Bags between 350 and 550 mm long lie flat in a tray, mouths at one end. Your part backs up their closed ends and is moved to suit the length.

From the tray's floor and middle line: the tray is 86 mm wide inside, with a 2 mm inside radius along one lower edge. An M8 rod comes from behind, 61 mm up on the middle line, and both pushes and holds the stop. The stack may be 80 mm deep at most, and the operator should see that limit without a gauge. As the top bag is pulled up by its mouth, the closed ends must not lift out. At the shortest setting, moving gear comes within 35 mm of the stop's face on the bags' side.

Hand forces only, in humid air. 200 a year.

A plain angle does all of it. The upright is 82 mm wide, which leaves 2 mm on either side, so it slides freely and its square corners pass the tray's inside radius.

The top is bent over toward the bags as a 25 mm lip. Its underside is 80 mm above the floor, so the lip that keeps the closed ends down is also the fill mark. At 25 mm it stays 10 mm short of the moving gear at the shortest setting. Its two free corners are rounded to 8 mm, to spare film and fingers.

The rod screws into a nut welded behind a 9 mm hole, 61 mm up, and ends inside that hole, so that it doesn't touch the bags. For hand forces 2 mm S235 is stiff enough. The blank is laser-cut, bent once, and powder coated with the thread masked.

CAD program (CadQuery, mm):

```python
"""Back stop. Slides on the tray's floor to suit the bags' length; its lip keeps their closed ends from lifting out."""

import cadquery as cq

CLEAR = {3: 3.4, 4: 4.5, 5: 5.5, 6: 6.6, 8: 9, 12: 13}  # clearance holes
TUBE = 40
HALF = TUBE / 2
MID_Z = 522
MID_TOP = MID_Z + HALF
TRAY_T = 2
STOP_W = 82
STOP_H = 82
STOP_LIP = 25
STOP_FOOT = MID_TOP + TRAY_T
STOP_Z = 605

inside = TRAY_T  # bent with an inside radius of one thickness
outside = inside + TRAY_T

stop = (
    cq.Workplane("XZ")
    .moveTo(0, 0)
    .lineTo(TRAY_T, 0)
    .lineTo(TRAY_T, STOP_H - outside)
    .tangentArcPoint((-outside, outside))
    .lineTo(-STOP_LIP, STOP_H)
    .lineTo(-STOP_LIP, STOP_H - TRAY_T)
    .lineTo(-inside, STOP_H - TRAY_T)
    .tangentArcPoint((inside, -inside))
    .close()
    .extrude(STOP_W / 2, both=True)
    .edges("|Z and <X")
    .fillet(8)
)
hole = cq.Workplane("YZ").center(0, STOP_Z - STOP_FOOT).circle(CLEAR[8] / 2).extrude(TRAY_T)

result = stop.cut(hole)
```
